Spoilt drinks are dropped by a robot through a hole in a steel deck into a bin below. Design the lining of that hole.

- Hole: 100 mm in 1.5 mm stainless sheet, with a laser-cut edge.
- A lidded cup, 82 mm across, must fall through without catching.
- The bin's top edge is 72.5 below the deck's top. Its nearest inner wall is 50.5 from the hole's axis, so drips have to fall straight.
- Coffee and milk run over it every day. The attendant takes it out for washing without tools.
- 120 a year.

Washing without tools means it simply rests in the hole. A flange 116 mm across and 3 mm high lies on the deck, and a sleeve 99.4 mm across hangs in the hole with 0.3 mm of play all round.

The bore is 94 mm, 6 mm clear of a lidded cup on each side, and its upper edge is chamfered so that a rim slides in. The sleeve reaches 30 mm below the deck's top. Drips leave from its lower edge, inside the bin's wall, instead of creeping along the underside of the sheet.

Acetal stands coffee, milk and detergent and doesn't scratch the deck. At 120 a year it is turned; a mould wouldn't pay.

The model, in build123d:

```python
"""Waste port."""

from functools import cache
from build123d import *

PORT_D = 100
LEAD_IN = 0.5


def half_section(*corners):
    """Half section of a round piece from corners (diameter, z) or (diameter, z, chamfer)."""
    spots, points = [Vector(c[0] / 2, c[1]) for c in corners], []
    for k, corner in enumerate(corners):
        near = (spots[k - 1], spots[(k + 1) % len(spots)]) if len(corner) > 2 else ()
        points += [spots[k] + (p - spots[k]).normalized() * corner[2] for p in near] or [spots[k]]
    with BuildSketch(Plane.XZ) as section:
        with BuildLine():
            Polyline(*points, close=True)
        make_face()
    return section.sketch


@cache
def make_waste_port():
    with BuildPart() as port:
        revolve(half_section((PORT_D - 6, -30), (PORT_D - 0.6, -30, LEAD_IN), (PORT_D - 0.6, 0), (PORT_D + 16, 0), (PORT_D + 16, 3, 2), (PORT_D - 6, 3, 1)), Axis.Z)
    return port.part


result = make_waste_port()
```
